Pivot for the swinging lever that ends a robot's turning range.

Datum: top face of the iron boss that holds the part, on the pivot's axis; up is positive.

- Boss: blind bore 32 H7, 56 deep. An M6 set screw with a flat point comes in from the side at −46.
- Lever: turns on a bronze bush of 32 bore, from 0 to 50. Its own hole above the bush is 33, and its top is at +56. It must not lift off.
- Drive at peak torque: 27 kN sideways at +43, and 10 kN back at +9.5. No lasting bend is allowed.
- Runaway at full speed, 2 to 3 kJ: the part may bend but must not break, and a fitter then changes it.
- 300 a year, plus spares.

At the boss's face the bending moment is 27 × 43 − 10 × 9.5 = 1,070 N m. On a diameter of 31.95 that is 330 MPa, too near the yield of plain steel for a part that must stay straight. Tempered 42CrMo4 has about twice that, and is tough enough to bend in a runaway instead of snapping.

- The shank is turned to one diameter from the bottom of the bore to the head, with no shoulder where it bends.
- A groove 8 wide, down to 30, lies at −46 for the set screw. It is deep in the boss, away from the bending. The burr that the screw raises stays below the surface, so a straight pin still draws out.
- A head of 36 × 3 keeps the lever down, with 0.5 of end play.
- A 0.8 chamfer leads the pin into its bore.

The model, in CadQuery:

```python
"""Pawl pin. Has no shoulder where it bends. The drive's peak torque gives 330 MPa; a blow at full speed and reach, 2 kJ, bends it 30 degrees, and it is renewed with the pawl."""

import cadquery as cq

LEAD = 0.8  # lead-in chamfer
PLAY = 0.05  # off a pilot's diameter
PAWL_T = 40
PAWL_LIFT = 16
PIN_HEAD, PIN_HEAD_T, PIN_END_PLAY = 36, 3, 0.5
PIN_D = 32
PIN_DEPTH = 56
PIN_GROOVE = (30, 8)
PIN_GROOVE_AT = -46

PIN_SHANK, PIN_NECK = PIN_D - PLAY, PAWL_LIFT + PAWL_T + PIN_END_PLAY

pin = (
    cq.Workplane("XY")
    .workplane(offset=-PIN_DEPTH)
    .circle(PIN_SHANK / 2)
    .extrude(PIN_DEPTH + PIN_NECK)
    .faces("<Z")
    .edges()
    .chamfer(LEAD)
    .faces(">Z")
    .workplane()
    .circle(PIN_HEAD / 2)
    .extrude(PIN_HEAD_T)
)

groove, width = PIN_GROOVE
ring = (
    cq.Workplane("XY")
    .workplane(offset=PIN_GROOVE_AT - width / 2)
    .circle(PIN_HEAD / 2)
    .circle(groove / 2)
    .extrude(width)
)
pin = pin.cut(ring)  # for the set screw

result = pin
```
